Each pole of a 12 kV breaker is closed by an insulating rod that pushes up the contact's stem. This piece joins the two and is live. Heights are from the stem's underside.

- The stem has an M12 thread, 24 mm deep.
- Under the stem lies a 10 mm copper link with a 13 mm hole. A 3 mm spring washer and an M12 nut, 10.8 mm high, must clamp it upward.
- The rod is cast epoxy, 42 mm in diameter, and its top is 60 mm below the stem.
- Earthed metal inside the rod begins 128 mm below the stem. At least 20 mm of solid resin must remain above it, for 75 kV impulses.
- Push 3.2 kN, and a pull at each opening, for 20,000 cycles.
- Three per breaker, 2,400 a year.

One turned piece of C45 serves both ends: a thick head that the rod is cast round, and a threaded shank.

The head is 24 mm in diameter and 44 mm long. The push presses on the resin with 3,200 N / 452 mm² = 7 MPa. A waist, 2.7 mm deep, locks the head against the pull at opening. The waist is rounded and the lower edge has a 6 mm radius, because the electric field would crowd at a sharp live edge. Below the head 24 mm of resin remain, so a 75 kV impulse averages 3.1 kV/mm.

The 12 mm shank stands 82 mm out of the head: 60 mm to the stem and 22 mm into its thread. The top 55 mm are threaded, enough for stem, link, washer and nut, which take 46 mm. The push stresses the thread to 3,200 / 84 = 38 MPa. Zinc plating protects the exposed steel.

The model, in build123d:

```python
"""Rod stud. Z = 0 is the head's lower end, 104 mm below the stem's underside, and the shank points up.

STEM_Z (the stem's underside), STUD_Z (the head's lower end) and ROD_TOP are heights above the floor under the breaker.
"""

import math
from build123d import *

O = (0, 0)
RIGHT = (1, 0, 0)
BACK = (0, 1, 0)
UP = (0, 0, 1)
STEM_Z = 300
STUD_Z = 196
ROD_TOP = 240


def corner(before, here, after):
    """Start, middle and end of the arc that rounds a corner (u, v, radius)."""
    a, b, c = (Vector(*p[:2]) for p in (before, here, after))
    back, on = (a - b).normalized(), (c - b).normalized()
    half = math.radians(back.get_angle(on)) / 2
    reach = here[2] / math.tan(half)
    return [b + back * reach, b + (back + on).normalized() * (here[2] / math.sin(half) - here[2]), b + on * reach]


def outline(*points):
    """A closed outline; a third number rounds that corner."""
    corners = [corner(points[k - 1], p, points[(k + 1) % len(points)]) if len(p) > 2 and p[2] else [Vector(*p[:2])] for k, p in enumerate(points)]
    with BuildSketch() as sketch:
        with BuildLine():
            for here, following in zip(corners, corners[1:] + corners[:1]):
                if len(here) == 3:
                    ThreePointArc(*here)
                if (following[0] - here[-1]).length > 1e-6:
                    Line(here[-1], following[0])
        make_face()
    return sketch.sketch


SKETCH_PLANES = {"X": (Plane.YZ, RIGHT), "Y": (Plane.XZ, BACK), "Z": (Plane.XY, UP)}
LATHE_PLANES = {"X": (Plane.YX, Axis.X), "Y": (Plane.XY, Axis.Y), "Z": (Plane.XZ, Axis.Z)}


def pad(axis, sketch, start, end, mode=Mode.ADD):
    plane, way = SKETCH_PLANES[axis]
    extrude(Pos(Vector(way) * min(start, end)) * (plane * sketch), abs(end - start), dir=way, mode=mode)


def boss(axis, d, start, end, spots=(O,), mode=Mode.ADD):
    with BuildSketch() as circles:
        with Locations(*spots):
            Circle(d / 2)
    pad(axis, circles.sketch, start, end, mode)


def spin(axis, sketch, mode=Mode.ADD, centre=(0, 0, 0)):
    """Revolves a section drawn in (radius, level)."""
    plane, line = LATHE_PLANES[axis]
    revolve(Pos(centre) * (plane * sketch), Axis(centre, line.direction), mode=mode)


def round_waist(r, middle, depth):
    """Keys a live insert in the resin, with no edge for the field to crowd on."""
    return (r, middle - 3 * depth, 6), (r - depth, middle, 6), (r, middle + 3 * depth, 6)


def stud_head_section():
    length = ROD_TOP - STUD_Z
    return outline((0, 0), (12, 0, 6), *round_waist(12, length / 2, 3), (12, length), (0, length))


with BuildPart() as stud:
    spin("Z", stud_head_section())
    boss("Z", 12, ROD_TOP - STUD_Z, STEM_Z + 22 - STUD_Z)
    chamfer(stud.edges().sort_by(Axis.Z)[-1], 1)

result = stud.part
```
